- Front and sides of the canopy over an open-fronted bench-height machine. Operators stand before it all shift and lean toward it.
- Datum: x from the machine's middle, y back from the cabinet's front, z up from the floor.
- It continues the hood's side walls, whose outer faces are at x ±475 and whose front edges are at y 292.
- The roof's top is at z 1,650, and the roof fits inside this part.
- A soffit, a rim of 1.5 mm sheet 36.5 wide, fits inside this part's lower edge, flush with it, and is welded there.
- A lamp hangs under the roof from y 156 to 184, with its underside at z 1,602. It must not dazzle an operator whose eyes are at z 1,450 or higher, 300 in front of the cabinet.
- The canopy must not reach out beyond the cabinet's front.
- 200 a year, painted with the hood.

People bump into this part, so it has round corners and no joint in front. Its lower edge hangs at face height, where a square edge, as cut, could hurt someone who leans in. Its outer side is therefore rounded to 1 mm, along the front and both sides, before the part is coated. That leaves 0.5 mm of the sheet's thickness flat, flush with the soffit. One strip of 1.5 mm DC01 wraps around the front and both sides, with two bends of 20 mm outside radius. The brake forms them with a radius tool. It is welded to the hood's walls and coated with them.

The front face is at y 50, so the canopy stays 50 mm behind the cabinet's front. The sides run back 242 mm and meet the walls flush at y 292.

The lamp sets the least height. From an eye at 1,450 mm the lowest line to the lamp passes the front face at about 1,560 mm, so the edge must hang lower than that. I make the strip 145 mm high. Its edge is then at 1,505 mm and hides the lamp even from an eye at 1,260 mm.

The model, in FreeCAD:

```python
"""Fascia. Its lower edge lies on z = 0, which is 1505 above the floor; x and y are the machine's."""

import FreeCAD as App
import Part
from FreeCAD import Vector

WIDTH = 950
HEIGHT = 1650
SKIN = 1.5
HALF = WIDTH / 2
HOOD_Y = 292
CANOPY_Y, CANOPY_Z, CANOPY_R = 50, 1505, 20
EDGE_R = 1  # lower outer edge, at face height


def block(inset, radius):
    """A block as high as the fascia, inset at the front and sides, with its two front uprights rounded."""
    front = CANOPY_Y + inset
    box = Part.makeBox(WIDTH - 2 * inset, HOOD_Y - front, HEIGHT - CANOPY_Z, Vector(-HALF + inset, front, 0))
    uprights = [e for e in box.Edges if e.BoundBox.ZLength > 1 and abs(e.CenterOfMass.y - front) < 1e-3]
    return box.makeFillet(radius, uprights)


fascia = block(0, CANOPY_R).cut(block(SKIN, CANOPY_R - SKIN))
front_edge = [e for e in fascia.Edges if abs(e.CenterOfMass.z) < 1e-3 and abs(e.CenterOfMass.y - CANOPY_Y) < 1e-3]
fascia = fascia.makeFillet(EDGE_R, front_edge)  # from the front it runs on round both bends and along the sides

result = fascia
Part.show(result)
```
